Inside a robot's hollow forearm, the torch hose runs past a bay with two small motors. The hose moves whenever the wrist does, and must not rub on the motors or their sockets. A guard is needed between them, and it has to come out for service.

Distances run back from the forearm's front face, and sideways from its middle. The bay's window is open from 18 to 100 mm, ±34 mm wide. Round it lies a milled seat, ±48 mm wide, from the front face to 110 mm. It has M4 threads, 7 mm deep and right through, at 20 and 88 mm, ±40.5 mm. Behind the seat the tube is open and leaves ±47 mm. The motors' sockets stand at 160 to 170 mm.

Load is only the hose's light push. 1,000 a year.

The hose only leans on this part, so flat DC01 sheet of 2 mm is enough. It is laser cut, tumbled so that no edge cuts the hose, and powder coated.

The front part is 94 mm wide and covers the window and its screws, with 1 mm of play at each side of the seat. It starts 2 mm behind the front face, so it never holds the wrist off its joint.

The sockets lie 50 mm and more behind the seat, where there is nothing to screw to. The plate therefore runs on as a free tongue to 180 mm, 10 mm past them. The tongue is 68 mm wide, which clears the tube by 13 mm at each side, and it tapers into the wide part between 100 and 125 mm. All corners have a 7 mm radius.

Four 4.5 mm holes take M4 × 8 screws, which use 6 of the 7 mm of thread.

The part in CadQuery (millimetres):

```python
"""Bay plate. x runs forward along the forearm, whose front face is at x = 700; z runs sideways from its middle. The plate lies on its seat at y = -38."""

import cadquery as cq

CLEARANCE = 4.5  # ISO 4762 screws, M4


def corners(u0, u1, v0, v1):
    return ((u0, v0), (u1, v0), (u1, v1), (u0, v1))


def both_sides(*half):
    return (*half, *((u, -v) for u, v in half[::-1]))


SHEET = 2
BAY_FACE = 38
BAY_PLATE = both_sides((520, -34), (575, -34), (600, -47), (698, -47))  # its tongue keeps the torch cable off the motors' plugs
BAY_PLATE_SCREWS = corners(612, 680, -40.5, 40.5)

plate = (
    cq.Workplane("XZ", origin=(0, SHEET - BAY_FACE, 0))
    .polyline(BAY_PLATE)
    .close()
    .extrude(SHEET)
    .edges("|Y")
    .fillet(7)
    .pushPoints(BAY_PLATE_SCREWS)
    .circle(CLEARANCE / 2)
    .cutBlind(SHEET)
)

result = plate
```
